- This piece ties the sprung main landing gear of a 25 kg aircraft to its body.
- Datum: middle of the gear bow's top face; x forward, y left, z up.
- The bow is 7075 plate, 7.94 mm thick and 46 mm wide in x. It has 5.5 mm holes at (0, 26), (0, -26), (12, 9) and (-12, -9), and is bolted up from below.
- Two plywood frames, 6 mm thick, stand across the body with mid-planes at x = ±27. Each has a 1.2 mm aluminium sheet on its outer face. Both may be slotted.
- A 50 mm tube runs aft from x = -24, its axis 31 mm above the datum.
- Landing: 530 N up from each wheel, or from one wheel alone, 328 mm off centre.
- 30 a year.

One wheel alone gives the worst load: 530 x 0.328 = 174 N m of roll. Over bars 53 mm apart that is a couple of about 3.3 kN, so I want strong metal that reaches right through both frames.

The bow's own 7.94 mm 7075 plate serves, laser-cut, then drilled and tapped M5 in a jig. Two bars, 17 mm wide and 62.7 mm long, end flush with the outer aluminium sheets, so metal bears on metal as well as on wood. At the bolt hole, pulled with 3 kN (the couple's force less half of the 530 N) over the 54 mm between frames, a bar sees 40,700 / 126 = 323 MPa against a yield near 500.

The tube's underside is only 6 mm above the bow, less than the plate's thickness. So the bars keep 18 mm from the centre line, and two 11 mm cross bars, which carry the inner bolts, lie ahead of the tube's end.

The part in CadQuery (millimetres):

```python
"""Gear plate. Cut from the bow's plate and tapped for its bolts; four tongues go through the frames and their doublers.
z = 0 is the middle of its thickness, and x is the aircraft's: the brief's datum lies at (-158, 0, -3.97)."""

import cadquery as cq

BOND = 0.12  # glue line between a frame and its aluminium sheet
THICK_PLY = 6
MAIN_FRAME, GEAR_FRAME = -185, -131  # close behind and before the main bow
BOW_X = (MAIN_FRAME + GEAR_FRAME) / 2
BOW_THICK = 7.94
BOW_BOLTS = ((0, 26), (12, 9))
GEAR_TONGUES = (18, 35)
GEAR_DOUBLER = 1.21


def gear_doublers():
    reach = (THICK_PLY + GEAR_DOUBLER) / 2 + BOND
    return MAIN_FRAME - reach, GEAR_FRAME + reach


def bow_bolts():
    """Staggered, so that only one hole weakens any section of the bow."""
    return [(BOW_X + side * x, side * y) for x, y in BOW_BOLTS for side in (1, -1)]


(inner, outer), (rear, front) = GEAR_TONGUES, gear_doublers()
plate = (
    cq.Workplane("XY", origin=(0, 0, -BOW_THICK / 2))
    .pushPoints([(BOW_X, side * (inner + outer) / 2) for side in (1, -1)])
    .rect(front - rear + GEAR_DOUBLER, outer - inner)
    .extrude(BOW_THICK)
    .pushPoints([(BOW_X + side * BOW_BOLTS[1][0], 0) for side in (1, -1)])
    .rect(2 * 5.5, 2 * inner)
    .extrude(BOW_THICK)
    .pushPoints(bow_bolts())
    .circle(2.5)
    .cutThruAll()
)

result = plate
```
